The side brush of a floor robot is driven by a small gear train, which sits in hair and dust and needs a cover that also steadies its shafts. One per robot, 500,000 a year. Datum: brush axis at (0, 0), motor at (35, 0), heights in mm from the gear case's foot.

- Case rim at height 8.4: radius 15.5 round the brush, 14 round the motor, joined by straight walls at y -9.5 and 13.4; walls 1.6 thick.
- Pins of 2 mm at (25.7, 3.7) and (14.3, 2.3) end at height 10 with a 0.2 mm chamfer and push sideways with up to 10 N.
- The brush shaft, 7.4 mm thick, passes out.
- Fixing points, for 2.2 mm tapping screws with heads 4.2 mm across and 1.8 mm high: (42, -14.5), where the case ear reaches the rim, and (16, 17.6), where it is 2 high.
- The robot's bottom cover lies above, its inner face at 10.1 near the brush, 9.8 at the second fixing point and 14 at the first. Its 32 mm opening round the brush has its outer face at 12.5, except toward the robot's rim: there the cover slopes away, and at the opening's edge near (-6, 15) its outer face is down to 10 and its inner face to 7.2.

A moulding in PC-ABS can combine the cover, the bearings and the stepped fixing. The plate is 1.6 mm thick and ends at height 10, just under the bottom cover. The bore's 0.3 mm lead-in and the pin's chamfer leave 1.1 mm of that in contact, so each pin presses with 10 / (2 × 1.1) = 4.5 MPa, which is little for PC-ABS. The brush shaft runs in a 7.6 mm bore.

Hair is the main enemy. A ring 30.6 mm across rises to height 12.5, level with the outer face of the bottom cover or, where that slopes to the robot's rim, up to 2.5 mm proud of it, and fills its opening to within 0.7 mm all round. It is notched over the pin that lies under it. Inside the case, a 1.2 mm lap closes the joint round the brush end.

At the first fixing point the screw head has room on the plate. At the second, a head on the plate would hit the cover, which is down to 9.8. There the lid steps down outside the case to a foot at height 2 to 4, and the screw sits low.

Above the foot, the mould's upper half forms the step's outer face. Narrowing downward like the step's other faces, it would be undercut by 0.05 mm. So it leans outward by 0.6 degrees, from y 15.2 at height 10 to y 15.26 at the foot's top, where it still clears the screw's head by 0.2 mm.

The model, in FreeCAD:

```python
"""Side gear lid."""

import math
import FreeCAD as App
import Part
from FreeCAD import Vector

WALL = 2
DRAFT = 0.6  # degrees
LEAD_IN = 0.3
FAR = 250  # beyond every piece
SMALL_CLEAR = 2.5
PIN_D = 2
PLATFORM_Z = 64
DISH_Z = 76.5
SIDE_MODULE = 0.5
SIDE_TEETH = [(12, 28), (12, 34), (12, 46)]
SIDE_CASE_H, SIDE_OUT_R, SIDE_MOTOR_R = 8.4, 15.5, 14
SIDE_EARS = [(42, -14.5), (16, 17.6)]
UP = Vector(0, 0, 1)


def polar(r, angle, at=(0, 0)):
    return at[0] + r * math.cos(math.radians(angle)), at[1] + r * math.sin(math.radians(angle))


def bearing(a, b):
    return math.degrees(math.atan2(b[1] - a[1], b[0] - a[0]))


def meet(a, ra, b, rb, side=1):
    """The point ra from a and rb from b."""
    d = math.dist(a, b)
    return polar(ra, bearing(a, b) + side * math.degrees(math.acos((ra ** 2 + d ** 2 - rb ** 2) / (2 * ra * d))), a)


def rect(x0, x1, y0, y1, z):
    return Part.makePolygon([Vector(x0, y0, z), Vector(x1, y0, z), Vector(x1, y1, z), Vector(x0, y1, z), Vector(x0, y0, z)])


def slot(x, y0, y1, r, z):
    """An outline with round ends, along y."""
    return Part.Wire([
        Part.makeCircle(r, Vector(x, y1, z), UP, 0, 180),
        Part.makeLine(Vector(x - r, y1, z), Vector(x - r, y0, z)),
        Part.makeCircle(r, Vector(x, y0, z), UP, 180, 360),
        Part.makeLine(Vector(x + r, y0, z), Vector(x + r, y1, z)),
    ])


def block(x0, x1, y0, y1, z0, z1):
    """A box from z0 to z1, narrowing toward z1 by the draft."""
    s = lean(abs(z1 - z0))
    ends = [rect(x0, x1, y0, y1, z0), rect(x0 + s, x1 - s, y0 + s, y1 - s, z1)]
    return Part.makeLoft(ends if z1 > z0 else ends[::-1], True, True)


def bore(d, at, mouth, end):
    """A hole for a pin or shaft, with a lead-in at the mouth."""
    r = d / 2
    points = [(0, mouth), (0, end), (r, end), (r, mouth + LEAD_IN), (r + LEAD_IN, mouth), (0, mouth)]
    face = Part.Face(Part.makePolygon([Vector(x, 0, z) for x, z in points]))
    return face.revolve(Vector(0, 0, 0), UP, 360).translated(Vector(at[0], at[1], 0))


def lean(height):
    return height * math.tan(math.radians(DRAFT))


def spacing(module, pair):
    return module * sum(pair) / 2


SIDE_LID = SIDE_CASE_H + 1.6
BRUSH_JOURNAL = 7.4


def side_train():
    steps = [spacing(SIDE_MODULE, pair) for pair in SIDE_TEETH]
    motor, second = (35, 0), polar(steps[2], 9)
    return [motor, meet(motor, steps[0], second, steps[1], -1), second, (0, 0)]


motor, first, second, out = side_train()

# plate and first ear
height = SIDE_LID - SIDE_CASE_H
s = lean(height)
out_r, motor_r = SIDE_OUT_R - 0.1, SIDE_MOTOR_R - 0.1
plate = Part.makeCone(out_r, out_r - s, height, Vector(0, 0, SIDE_CASE_H))
motor_end = Part.makeCone(motor_r, motor_r - s, height, Vector(motor[0], motor[1], SIDE_CASE_H))
middle = block(0, motor[0], 0.1 - 9.5, 13.4 - 0.1, SIDE_CASE_H, SIDE_LID)
ear_x, ear_y = SIDE_EARS[0]
ear = Part.makeLoft([
    slot(ear_x, ear_y, ear_y * 0.75, 3, SIDE_CASE_H),
    slot(ear_x, ear_y, ear_y * 0.75, 3 - s, SIDE_LID),
], True, True)
lid = plate.multiFuse([motor_end, middle, ear]).removeSplitter()

# hair shield
height = DISH_Z - PLATFORM_Z - SIDE_LID
s = lean(height)
shield_r, inner_r, gap_r = SIDE_OUT_R - 0.2, SIDE_OUT_R - 1.5, (PIN_D + 0.6) / 2
shield = Part.makeCone(shield_r, shield_r - s, height, Vector(0, 0, SIDE_LID))
shield = shield.cut(Part.makeCone(inner_r, inner_r + s, height, Vector(0, 0, SIDE_LID)))
shield = shield.cut(Part.makeCone(gap_r, gap_r + s, height, Vector(second[0], second[1], SIDE_LID)))

# lap
base = Vector(0, 0, SIDE_CASE_H - 1.2)
lap = Part.makeCylinder(SIDE_OUT_R - 1.75, 1.2, base, UP, 200)
lap = lap.cut(Part.makeCylinder(SIDE_OUT_R - 2.8, 1.2, base))
lap.rotate(Vector(0, 0, 0), UP, 80)

x, wall = SIDE_EARS[1][0], 13.6  # the second ear is stepped down, so that its screw clears the bottom cover
tab = Part.makeBox(6, 3.3, SIDE_LID - SIDE_CASE_H, Vector(x - 3, wall - 1.5, SIDE_CASE_H))
leg = block(x - 3, x + 3, wall, wall + 1.8, SIDE_CASE_H, WALL)
lid = lid.multiFuse([shield, lap, tab, leg]).removeSplitter()
# trims the outer face to 1.6, drafted for the mould's upper half, which forms it down to the foot
lid = lid.cut(block(x - 4, x + 4, wall + 1.6, wall + 4, SIDE_LID, 2 * WALL))
foot = Part.Face(slot(x, wall + 2, SIDE_EARS[1][1], 2.8, WALL)).extrude(Vector(0, 0, WALL))
foot = foot.common(Part.makeBox(FAR, FAR, WALL, Vector(0, wall + 1, WALL)))
lid = lid.fuse(foot).removeSplitter()

for at in SIDE_EARS:
    lid = lid.cut(Part.makeCylinder(SMALL_CLEAR / 2, SIDE_LID, Vector(at[0], at[1], 0)))
for at in [first, second]:
    lid = lid.cut(bore(PIN_D + 0.08, at, SIDE_CASE_H, SIDE_LID))
lid = lid.cut(bore(BRUSH_JOURNAL + 0.2, out, SIDE_CASE_H, SIDE_LID))

result = lid.removeSplitter()
Part.show(result)
```
